- The deck closes a quadcopter's frame from above, clamps four arms and carries electronics, cover and GPS mast.
- Datum: centre of its underside, which lies on the arms; y forward, mm.
- M3 bolts from below end here at (±30, ±10), (±30, ±48), (±12.5, -70); an arm must come off without loose nuts. Two more pass through at (±12.5, 70) into the mast's foot: 10 wide, round ends on 25 centres.
- Pilots from below: 3.8 diameter, 3 high, at (0, ±74).
- Board stack: M3 on a 45 square, underside at z 9.
- Below, a power board has tall parts within 33 x 78, centred at y -5; leads rise at the front.
- Receiver 20 x 13 at (0, -54) and radio 16 x 19 at (-16, 43), taped down low.
- Cover: inner faces at x ±31, M3 side screws at y ±39, z 12.5.
- Thrust: 8.5 N up at radius 225 on each arm. 10 a year.

Ten bolts need lasting threads, so the deck is 8 mm thick at its rim and takes 6 mm brass inserts, which stay put when an arm is changed. Inside the rim a pocket goes down to a 2.4 mm floor. That saves material and lets receiver and radio sit low. Windows in the floor clear the power board's tall parts and the leads.

It is printed flat in PLA, with six walls round the insert holes. Four 9 mm bosses rise to the board stack. Four posts, 6 x 8 mm and 9 mm high, stand 0.3 mm inside the cover and hold inserts for its side screws.

A recess 1 mm deep and 10.4 mm wide locates the mast's foot, so its two bolts only clamp. The pilots are 148 mm apart: the rear one has a round hole, the front one a slot along y for shrinkage.

The model, in CadQuery:

```python
"""Upper base."""

import cadquery as cq

SIDES = (1, -1)
ROTORS = {1: (1, 1), 2: (-1, -1), 3: (-1, 1), 4: (1, -1)}  # number: its quadrant; 1 and 2 turn anticlockwise
UPPER_T = 8
M3_CLEAR = 3.4
INSERT_D = 4
FIT, PILOT_FIT, LEAD_IN = 0.3, 0.2, 0.5  # play a side between printed pieces, and round a metal piece that one locates; chamfer
NOSE_GAP = 11  # cable way between the left and the right arm
ROOT_BOLTS, NOSE_BOLT = ((30, 10), (30, 48)), (12.5, 70)
PEG_H = 3
PILOT_HOLE, PILOT_SLOT = 4.4, 1  # of two pilots far apart, the first stands in a slot that is so much longer toward the second
DECK_PILOTS = ((0, 74), (0, -74))
UPPER_PLAN = ((17.5, -78, 7), (22, -58.5, 10), (36.5, -54, 5), (36.5, 60, 5), (19.5, 62, 5), (19.5, 79, 8))
UPPER_POCKET = ((13, -64, 3), (25, -42, 3), (25, 55, 3))
UPPER_FLOOR = 2.4
UPPER_WINDOWS = ((33, -44, 34), (NOSE_GAP, 20, 53))  # over the power board's tall parts, and for the leads
STACK_PITCH, STACK_BOSS_D, STACK_BOSS_H = 45, 9, 9
POST_T, POST_W, POST_H = 6, 8, 9
MAST_RECESS = 1
COVER_W = 66
COVER_WALL = 2
COVER_SCREW_Y, COVER_SCREW_Z = 39, 4.5
POST_X = COVER_W / 2 - COVER_WALL - FIT  # the posts' outer faces
MAST_Y = NOSE_BOLT[1]
MAST_FOOT_W = 10
UNDERSIDE = cq.Plane(origin=(0, 0, 0), xDir=(-1, 0, 0), normal=(0, 0, -1))  # its y is the part's y


def fourfold(*points):
    """Plan positions of the front right quadrant, in all four."""
    return [(sx * x, sy * y) for x, y in points for sx, sy in ROTORS.values()]


STACK_HOLES = fourfold((STACK_PITCH / 2, STACK_PITCH / 2))
REAR_NOSE_BOLTS, MAST_BOLTS = ([(s * NOSE_BOLT[0], end * NOSE_BOLT[1]) for s in SIDES] for end in (-1, 1))
FRAME_BOLTS = [*fourfold(*ROOT_BOLTS), *REAR_NOSE_BOLTS]


def mirrored_plan(rows):
    points = [(x, y) for x, y, _ in rows] + [(-x, y) for x, y, _ in rows[::-1]]
    plan = cq.Sketch().polygon([*points, points[0]])
    for x, y, radius in rows:
        corners = cq.selectors.NearestToPointSelector((x, y, 0)) + cq.selectors.NearestToPointSelector((-x, y, 0))
        plan = plan.reset().vertices(corners).fillet(radius)
    return plan.reset()


def entry(part, points, d, depth=None):
    """Holes that are entered from below, at z = 0, with their lead-in."""
    return (
        part.copyWorkplane(cq.Workplane(UNDERSIDE))
        .pushPoints(points)
        .cskHole(d, d + 2 * LEAD_IN, 90, depth)
    )


def slot_and_hole(part, pilots, depth):
    """Entered from below: the hole places a piece, and the slot squares it and takes up the prints' shrinkage."""
    slotted, plain = pilots
    wide = PILOT_HOLE + 2 * LEAD_IN
    slot = cq.Workplane("XY").pushPoints([slotted]).slot2D(PILOT_SLOT + PILOT_HOLE, PILOT_HOLE, 90).extrude(depth)
    lead_in = cq.Workplane("XY").pushPoints([slotted]).slot2D(PILOT_SLOT + wide, wide, 90).extrude(LEAD_IN, taper=45)
    return entry(part.cut(slot).cut(lead_in), [plain], PILOT_HOLE, depth)


base = cq.Workplane("XY").placeSketch(mirrored_plan(UPPER_PLAN)).extrude(UPPER_T)
pocket = cq.Workplane("XY").placeSketch(mirrored_plan(UPPER_POCKET)).extrude(UPPER_T)
base = base.cut(pocket.translate((0, 0, UPPER_FLOOR)))
for width, start, end in UPPER_WINDOWS:
    window = (
        cq.Workplane("XY", origin=(0, (start + end) / 2, 0))
        .rect(width, end - start)
        .extrude(UPPER_FLOOR)
        .edges("|Z")
        .fillet(3)
    )
    base = base.cut(window)

base = base.union(cq.Workplane("XY").pushPoints(STACK_HOLES).circle(STACK_BOSS_D / 2).extrude(STACK_BOSS_H))
base = base.cut(
    cq.Workplane("XY", origin=(0, 0, STACK_BOSS_H)).pushPoints(STACK_HOLES).circle(INSERT_D / 2).extrude(-7)
)

posts = (  # posts for the cover
    cq.Workplane("XY", origin=(0, 0, UPPER_T))
    .pushPoints(fourfold((POST_X - POST_T / 2, COVER_SCREW_Y)))
    .rect(POST_T, POST_W)
    .extrude(POST_H)
)
base = base.union(posts).faces(">Z").edges().chamfer(0.8)
base = base.cut(
    cq.Workplane("YZ")
    .pushPoints([(s * COVER_SCREW_Y, UPPER_T + COVER_SCREW_Z) for s in SIDES])
    .circle(INSERT_D / 2)
    .extrude(COVER_W / 2, both=True)
)

base = entry(base, FRAME_BOLTS, INSERT_D)  # for inserts, which stay when an arm is changed
base = entry(base, MAST_BOLTS, M3_CLEAR)  # these go on into the mast's foot
base = slot_and_hole(base, DECK_PILOTS, PEG_H + FIT)

foot_w = MAST_FOOT_W + 2 * PILOT_FIT
base = base.cut(  # locates the mast's foot
    cq.Workplane("XY", origin=(0, MAST_Y, UPPER_T))
    .slot2D(2 * NOSE_BOLT[0] + foot_w, foot_w)
    .extrude(-MAST_RECESS)
)

result = base
```
